- Carries keypad, display and circuit board beside an oven's door.
- Datum: x = 0 mid-oven, y = 0 at its foot, z outward from the 1 mm front plate's face.
- Room: x = 259 (door's edge) to 380, y = 21 to 435; metal skin inside at z = 39.4. The gap behind the door's edge, from x = 249, z below 29, must be closed.
- Keypad: two 0.5 mm films, 98.4 x 294.4 mm about (313.5, 223.5), face at z = 40; tail through at (314, 88).
- Display: 55.2 x 26.2 mm at (314, 299.5); screws at x = 280 and 348, seat z = 31.
- Board: 100 x 170 mm at (320, 185); screws at x = 275 and 365, y = 105, 185, 265, seat z = 27.
- Skin's earth tab: 4.8 mm wide at (316, 76).
- Front plate: edges to hang on at y = 70 (x = 264 to 368) and y = 326 (x = 339 to 355); screw hole at (241, 357), z = -11.
- Vent grille: left of x = 248.5, y = 345 to 428, out to z = 28. It covers that screw and comes off first.
- Mains inside. 300,000 a year.

Mains on the board calls for a flame-retardant insulator, and the many seats call for moulding: ABS V0, with a 2.8 mm front wall and 0.6 degrees of draft.

Three hooks hang the housing on the front plate's edges. They reach 5 mm below each edge with 0.3 mm of play behind the sheet, so it drops on and one screw locks it. The screw goes through a lug on an arm at the left, 11 mm behind the oven's face. Windows in the front wall let the mould form the hooks without slides; keypad and skin hide them. These windows also shape the undersides of the hooks' arms. Their top edges lie 0.45 mm above the plate's edges at the front and, with the draft, 0.03 mm above them at the sheet, so the housing hangs only 0.03 mm low. Windows 0.45 mm higher would let it hang 0.5 mm low, and its 4 mm hole, with 0.25 mm of room round a 3.5 mm screw, would miss the front plate's hole.

The keypad's seat is at z = 39, so two films of 0.5 mm finish at z = 40. Eight bosses carry board and display at their own heights. Slots pass the keypad's tail and the earth tab.

A hollow ledge, 28 mm high at most, runs behind the door's edge from x = 249 and closes the gap there.

CAD program (FreeCAD, mm):

```python
"""Control housing."""

import math

import FreeCAD as App
import Part
from FreeCAD import Vector

WIDTH, HEIGHT, FOOT = 760, 435, 21
THIN = 0.6
PLATE = 1
WALL, DRAFT, LAP = 2.2, 0.6, 12  # moulded wall, its draft, and the weld flange
CLEAR = 4
SMALL_PILOT = 2.3
SIDE = WIDTH / 2 - THIN
TOP = HEIGHT - THIN
KEYPAD_T = 0.5
FRONT = 40
RIM = 29
SKIN_IN = FRONT - THIN
PANEL_WALL = 2.8
PANEL_BACK = SKIN_IN - PANEL_WALL
SPLIT_X = 260
LEDGE_X = 249
BAND, KEYPAD_X = (76, 371), (264, 363)
DISPLAY_AT, DISPLAY, DISPLAY_Z = (314, 299.5), (56, 27), 31
DISPLAY_SCREWS = [(DISPLAY_AT[0] + s * 34, DISPLAY_AT[1]) for s in (-1, 1)]
BOARD_AT = (320, 185)
BOARD_Z = 27
BOARD_HOLES = [(i * 45, j * 80) for i in (-1, 1) for j in (-1, 0, 1)]
EARTH_TAB = (316, BAND[0])
HATCH, PANEL_SCREW, PANEL_LUG_T, TAIL_Z = (264, 368, 70, 301), (241, 357), 2.4, 88
PANEL_HOOKS = [(285, HATCH[2]), (347, HATCH[2]), (347, 326)]
GRILLE_OUT = 28
GRILLE_KNEE = 395
GRILLE_TOP = 428


def outline(x0, x1, y0, y1, z, r=0):
    """A rectangular wire at height z, its corners rounded by r."""
    if not r:
        corners = [(x0, y0), (x1, y0), (x1, y1), (x0, y1), (x0, y0)]
        return Part.makePolygon([Vector(x, y, z) for x, y in corners])
    centres = [(x1 - r, y1 - r), (x0 + r, y1 - r), (x0 + r, y0 + r), (x1 - r, y0 + r)]
    arcs = [
        Part.makeCircle(r, Vector(x, y, z), Vector(0, 0, 1), 90 * i, 90 * (i + 1))
        for i, (x, y) in enumerate(centres)
    ]
    edges = []
    for i, arc in enumerate(arcs):
        edges += [Part.makeLine(arcs[i - 1].Vertexes[-1].Point, arc.Vertexes[0].Point), arc]
    return Part.Wire(edges)


def block(x0, x1, y0, y1, z0, z1, draft=0, r=0):
    """The rectangle extruded from z0 to z1, narrowing by draft on the way."""
    if not draft:
        face = Part.Face(outline(x0, x1, y0, y1, min(z0, z1), r))
        return face.extrude(Vector(0, 0, abs(z1 - z0)))
    d = abs(z1 - z0) * math.tan(math.radians(draft))
    start = outline(x0, x1, y0, y1, z0, r)
    end = outline(x0 + d, x1 - d, y0 + d, y1 - d, z1, r - d if r else 0)
    return Part.makeLoft([start, end], True, True)


def blocks(points, w, h, z0, z1, draft=0, r=0):
    return [block(x - w / 2, x + w / 2, y - h / 2, y + h / 2, z0, z1, draft, r) for x, y in points]


def pins(points, d, z0, z1, draft=0):
    height, along = abs(z1 - z0), Vector(0, 0, z1 - z0)
    if not draft:
        return [Part.makeCylinder(d / 2, height, Vector(x, y, z0), along) for x, y in points]
    end = d / 2 - height * math.tan(math.radians(draft))
    return [Part.makeCone(d / 2, end, height, Vector(x, y, z0), along) for x, y in points]


def shifted(points, by):
    return [(x + by[0], y + by[1]) for x, y in points]


HOUSING_EDGES = (SPLIT_X, SIDE, FOOT + THIN, TOP)
HOOK_Z = -PLATE - 0.3


def hook_windows():
    """Their tops slope down to the front plate's edges, where the hooks' arms rest."""
    return blocks(shifted(PANEL_HOOKS, (0, -2.85)), 14, 6.6, SKIN_IN, HOOK_Z, DRAFT)


def lug_window():
    """The room in front of the lug, which the panel's screw reaches once the grille is off."""
    return block(LEDGE_X - 20, LEDGE_X, PANEL_SCREW[1] - 12, PANEL_SCREW[1] + 12, 0, PLATE + PANEL_LUG_T - LAP, DRAFT)


def ledge(inset, x1):
    """The ledge behind the door's edge, or the room that lies inset from its faces."""
    low, high, out = 28 + inset, GRILLE_TOP - inset, GRILLE_OUT - inset
    profile = [(0, 0), (out, 0), (out, 57), (out - 6, 67), (out - 6, GRILLE_KNEE - 9), (out, GRILLE_KNEE), (out, HEIGHT), (0, HEIGHT), (0, 0)]
    wire = Part.makePolygon([Vector(LEDGE_X - 1, y, z) for z, y in profile])
    steps = Part.Face(wire).extrude(Vector(x1 + 2 - LEDGE_X, 0, 0))
    return block(LEDGE_X + inset, x1, low, high, 0, RIM, DRAFT).common(steps)


x0, x1, y0, y1 = HOUSING_EDGES
board, seat = shifted(BOARD_HOLES, BOARD_AT), FRONT - 2 * KEYPAD_T

housing = block(x0 - 0.4, x1 + 0.4, y0, y1, 0, SKIN_IN, DRAFT, 1.5)
housing = housing.fuse(ledge(0, x0 + 1.5)).removeSplitter()
housing = housing.cut(ledge(WALL, x0))
housing = housing.cut(block(x0 + 2.6, x1 - 2, y0 + 2.4, y1 - 2.4, 0, PANEL_BACK, DRAFT, 1.5))
housing = housing.cut(block(*KEYPAD_X, *BAND, seat, SKIN_IN, r=8))
housing = housing.cut(blocks([DISPLAY_AT], *DISPLAY, PANEL_BACK, seat, r=1))
housing = housing.cut(blocks([(DISPLAY_AT[0], TAIL_Z)], 20, 3, PANEL_BACK, seat, r=1))
housing = housing.cut(blocks([EARTH_TAB], 6.4, 3, SKIN_IN, PANEL_BACK, r=0.5))

housing = housing.multiFuse(
    pins(board, 6.4, PANEL_BACK, BOARD_Z, DRAFT)
    + pins(DISPLAY_SCREWS, 6.2, PANEL_BACK, DISPLAY_Z, DRAFT)
).removeSplitter()
housing = housing.cut(pins(board, SMALL_PILOT, BOARD_Z, PANEL_BACK + 0.4))
housing = housing.cut(pins(DISPLAY_SCREWS, SMALL_PILOT, DISPLAY_Z, PANEL_BACK + 1.3))

# arm and lug behind the grille
arm = block(LEDGE_X - 0.4, LEDGE_X + WALL, PANEL_SCREW[1] - 8, PANEL_SCREW[1] + 8, 0, PLATE - LAP, DRAFT)
lug_z = (PLATE + PANEL_LUG_T - LAP, PLATE - LAP)
lug = blocks(shifted([PANEL_SCREW], (1, 0)), 16, 15, *lug_z)[0].cut(pins([PANEL_SCREW], CLEAR, *lug_z))
housing = housing.fuse(arm).fuse(lug)

# hooks over the front plate
housing = housing.multiFuse(blocks(shifted(PANEL_HOOKS, (0, 1.6)), 12, 4, PANEL_BACK, HOOK_Z - 2.4, DRAFT))
housing = housing.multiFuse(blocks(shifted(PANEL_HOOKS, (0, -1.5)), 11, 7, HOOK_Z, HOOK_Z - 2.4, DRAFT))
housing = housing.removeSplitter()
housing = housing.cut(hook_windows())
housing = housing.cut(lug_window())

result = housing.removeSplitter()
Part.show(result)
```
